Five robot hands a year each need a block that ties the two palm plates together at the wrist, houses the spread motor and carries one end of the thumb's swing. Datum: X from the wrist face toward the fingers, Y toward the palm, Z toward the thumb.

- Palm plates' inner faces: Y ±8. The palm-side plate starts at X 3.2, and below Z −39 at X 16.5.
- Their fastenings, as X, Z: M2 from the palm side at 5.9, −17.2, at 18.5, −17.6 and at 18.6, −37; M2 from the back at 3.9, −17 and at 3, −42; 2 mm dowels in the back plate at 5.6, −22.5 and at 5.6, −32.5.
- Motor, 15 mm across, along Z at X 10.7, Y 2.6; its front face at Z −39.4, its rear free.
- Its crown gear, 17.6 mm across, turns in the plates' bearings about Y at X 10.7, Z −27.5, from Y 3.2 up.
- A pinion and toothed sector sweep Y −7.9 to −5.9 from X 8.6 on.
- Swing bearing, 3 × 7 × 2, on an axis along X at Y 12.5, Z −3, with a 2 mm stop pin at Z −9; up to 114 N on each. The thumb's link turns from X 0.5 on with a boss 15.8 mm across, and from X 2.3 on with its body, whose sides and rear end lie 8 mm from the axis. It points along Z and swings from there up to 120° toward the palm.
- Hand's mount on the wrist face: M3 at Y −2 and 14, Z −20 and −35; 6 mm pilot at Y −2, Z −27.5. It covers Z −39 to −16.

One block has to hold a motor and a thumb bearing true to each other and, by two dowels in the back plate, to the gear that runs in the plates, so it is milled from solid 6061-T6, side by side, with the motor's bore last.

The motor is thicker than the room between the plates allows at its height. Its 15.02 mm bore therefore breaks through the palm side in a slot about 10 mm wide and wraps the rest of the case over 7.6 mm. Below it the block is relieved to Y −5.7, which clears the pinion by 0.2 mm and leaves 0.8 mm under the bore.

A 3 mm wall rises to Y 17.5 for the upper two M3 screws, which would otherwise miss the block. Midway between them the crown gear's room thins it to 1 mm; at their threads it keeps its 3 mm. Beside it a lug steps back to X −2.1, past the edge of the mount. It is 2.4 mm thick, enough for a 2 mm bearing seat and a 0.4 mm shoulder, and stops 0.2 mm short of the thumb's link.

The model, in CadQuery:

```python
"""Wrist block. Joins the palm plates, houses the spread drive and carries the outer bearing of the thumb's swing."""

from math import acos, atan2, cos, degrees, dist, radians, sin
import cadquery as cq

PITCH = 20
KNUCKLES = {"index": (75, 0), "middle": (85, -PITCH), "ring": (75, -2 * PITCH), "little": (60, -3 * PITCH)}
SWING_Y = 12.5
SWING_Z = -3
ROOT_X = 11
PIN_PRESS = 1.98
PIN_RUN = 2.03
HEAVY_WIDTH, HEAVY_SEAT, HEAVY_SHOULDER = 2, 6.99, 6.3  # 683, 130 N at rest: for the thumb's swing
THREAD_PITCH = {1.6: 0.35, 2: 0.4, 3: 0.5}
MOTOR_BORE = 15.02
PILOT_D = 6.1
GAP = 0.2  # between faces that pass each other
BACKLASH = 0.02
SPREAD_PINION, SPREAD_SECTOR = (0.5, 6, 0.45, 25, 4.24, BACKLASH), (0.5, 256, -0.45, 25, 128.64, 2 * BACKLASH)
SPREAD_SHIFT = 0.6
MOTOR_Z = 1
MOTOR_FACE = -12.5
CROWN_ROOM_R = 9.9
CROWN_ROOM_Z = 1.3
SMALL_LEAD = 0.15
SPREAD_ANGLE = 11
SPREAD_Y = 1.6
SPREAD_SET = 3.5
PALM_Y = (8, 10)
BLOCK_X, BLOCK_Z, WRIST_WALL, WRIST_WALL_TOP, BLOCK_RELIEF = 21.3, (-47, -14.4), 3, 17.5, (8, -5.7)
BLOCK_PALM_SCREWS, BLOCK_BACK_SCREWS = [(5.9, -17.2), (18.5, -17.6), (18.6, -37)], [(3.9, -17), (3, -42)]
BLOCK_DOWELS = [(5.6, -22.5), (5.6, -32.5)]
WRIST_SCREWS, WRIST_PILOT = [(y, z) for y in (-2, 14) for z in (-20, -35)], (-2, -27.5, 6)  # (Y, Z), pattern
LINK_SIDE = 8.7
LUG_X = (-2.1, 0.3)
LUG_FOOT_Z = (-15.9, -11.2)
SWING_STOP_R = 6


def polar(r, angle, about=(0, 0)):
    return about[0] + r * cos(radians(angle)), about[1] + r * sin(radians(angle))


def pitch_r(gear):
    return gear[0] * gear[1] / 2


def centres(a, b):
    return pitch_r(a) + pitch_r(b)


SPREAD_AT = polar(centres(SPREAD_PINION, SPREAD_SECTOR), 180 - SPREAD_ANGLE, KNUCKLES["ring"])


def block(x0, x1, y0, y1, z0, z1):
    return cq.Workplane("XY", origin=(x0, y0, z0)).box(x1 - x0, y1 - y0, z1 - z0, centered=False)


WAYS = {"x": cq.Vector(1, 0, 0), "y": cq.Vector(0, 1, 0), "z": cq.Vector(0, 0, 1)}


def spot(at, level, axis):
    return {"x": (level, at[0], at[1]), "y": (at[0], level, at[1]), "z": (at[0], at[1], level)}[axis]


def hole(profile, places, mouth, floor, axis):
    """Revolves (radius, depth) points about lines that run from the mouth towards the floor."""
    shape = cq.Workplane("XZ").polyline(profile).close().revolve(360, (0, 0, 0), (0, 1, 0)).val()
    way = WAYS[axis] * (floor - mouth)
    return cq.Compound.makeCompound(
        [shape.moved(cq.Plane(origin=spot(p, mouth, axis), normal=way).location) for p in places]
    )


def bore(places, d, mouth, floor, axis="z", lead=0):
    depth = abs(floor - mouth)
    entry = [(d / 2 + lead, 0), (d / 2, lead)] if lead else [(d / 2, 0)]
    return hole([(0, 0), *entry, (d / 2, depth), (0, depth)], places, mouth, floor, axis)


def thread_profile(d, depth):
    """A blind thread, with its tap drill two pitches deeper."""
    core, drilled = (d - THREAD_PITCH[d]) / 2, depth + 2 * THREAD_PITCH[d]
    return [(0, 0), (d / 2, 0), (d / 2, depth), (core, depth), (core, drilled), (0, drilled + 0.6 * core)]


def tapped(places, d, mouth, floor, axis="z"):
    return hole(thread_profile(d, abs(floor - mouth)), places, mouth, floor, axis)


def reamed(places, d, mouth, floor, axis="z"):
    """A blind dowel hole down to floor, with its drill deeper."""
    depth, core = abs(floor - mouth), round(d - 0.2, 1) / 2
    profile = [(0, 0), (d / 2, 0), (d / 2, depth), (core, depth), (core, depth + 0.6), (0, depth + 0.6 + 0.6 * core)]
    return hole(profile, places, mouth, floor, axis)


def spread_motor_axis():
    """X and Y of the spread motor, and the Z of its face."""
    return SPREAD_AT[0], SPREAD_Y + MOTOR_Z, SPREAD_AT[1] + MOTOR_FACE + SPREAD_SHIFT


(low, high), half = BLOCK_Z, PALM_Y[0]
x, y, face = spread_motor_axis()

wall = (
    cq.Workplane("YZ")
    .polyline([(half, -38.5), (WRIST_WALL_TOP, -38.5), (WRIST_WALL_TOP, high - 2.4), (half + 2, high - 2.4), (half, high - 0.8)])
    .close()
    .extrude(WRIST_WALL)
    .edges(cq.selectors.NearestToPointSelector((WRIST_WALL / 2, WRIST_WALL_TOP, -38.5)))
    .fillet(2)
    .edges(cq.selectors.NearestToPointSelector((WRIST_WALL / 2, half + 2, high - 2.4)))
    .fillet(3)
)

# The lug: a round eye about the swing axis, with straight sides down to the block
swing, eye_r = (SWING_Y, SWING_Z), WRIST_WALL_TOP - SWING_Y
eye_end = degrees(atan2(high - SWING_Z, -SWING_Y) - acos(eye_r / dist(swing, (0, high)))) % 360
foot_x = ROOT_X - LINK_SIDE - GAP
lug = (
    cq.Workplane("YZ", origin=(LUG_X[0], 0, 0))
    .moveTo(WRIST_WALL_TOP, high - 2.4)
    .lineTo(WRIST_WALL_TOP, SWING_Z)
    .threePointArc(polar(eye_r, eye_end / 2, swing), polar(eye_r, eye_end, swing))
    .lineTo(0, high)
    .lineTo(half, high - 2.4)
    .close()
    .extrude(foot_x - LUG_X[0])
)
lug_foot = lug.intersect(block(0, foot_x, -1, WRIST_WALL_TOP + 1, low, LUG_FOOT_Z[1]))
lug_eye = lug.intersect(block(*LUG_X, -1, WRIST_WALL_TOP + 1, LUG_FOOT_Z[0], half))

result = (
    block(0, BLOCK_X, -half, half, low, high)
    .union(wall)
    .union(lug_foot)
    .union(lug_eye)
    .cut(block(BLOCK_RELIEF[0], BLOCK_X, -half, BLOCK_RELIEF[1], low, high))
    # Spread drive
    .cut(bore([SPREAD_AT], 2 * (CROWN_ROOM_R - GAP), WRIST_WALL_TOP, SPREAD_Y + CROWN_ROOM_Z, "y"))
    .cut(bore([SPREAD_AT], SPREAD_PINION[4] + 0.6, half, -half, "y"))
    .cut(bore([(x, y)], MOTOR_BORE, low, face, lead=0.3))
    .cut(bore([(x, y)], PILOT_D, face, SPREAD_AT[1] - 7))
    .cut(bore([(y, face - SPREAD_SET)], 1.6, BLOCK_X, x, "x"))
    # Swing bearing and stop pin
    .cut(bore([swing], HEAVY_SEAT, LUG_X[0], LUG_X[0] + HEAVY_WIDTH, "x", SMALL_LEAD))
    .cut(bore([swing], HEAVY_SHOULDER, *LUG_X, "x"))
    .cut(bore([(SWING_Y, SWING_Z - SWING_STOP_R)], PIN_PRESS, *LUG_X, "x", SMALL_LEAD))
    # Screws and dowels
    .cut(tapped(BLOCK_PALM_SCREWS, 2, half, half - 4.7, "y"))
    .cut(tapped(BLOCK_BACK_SCREWS, 2, -half, -half + 4.7, "y"))
    .cut(reamed(BLOCK_DOWELS, PIN_RUN, -half, -half + 2.5, "y"))
    .cut(bore([WRIST_PILOT[:2]], WRIST_PILOT[2], 0, 1.6, "x", 0.3))
    .cut(tapped(WRIST_SCREWS[:2], 3, 0, 4.8, "x"))
    .cut(bore(WRIST_SCREWS[2:], 3, 0, WRIST_WALL, "x"))
)
```
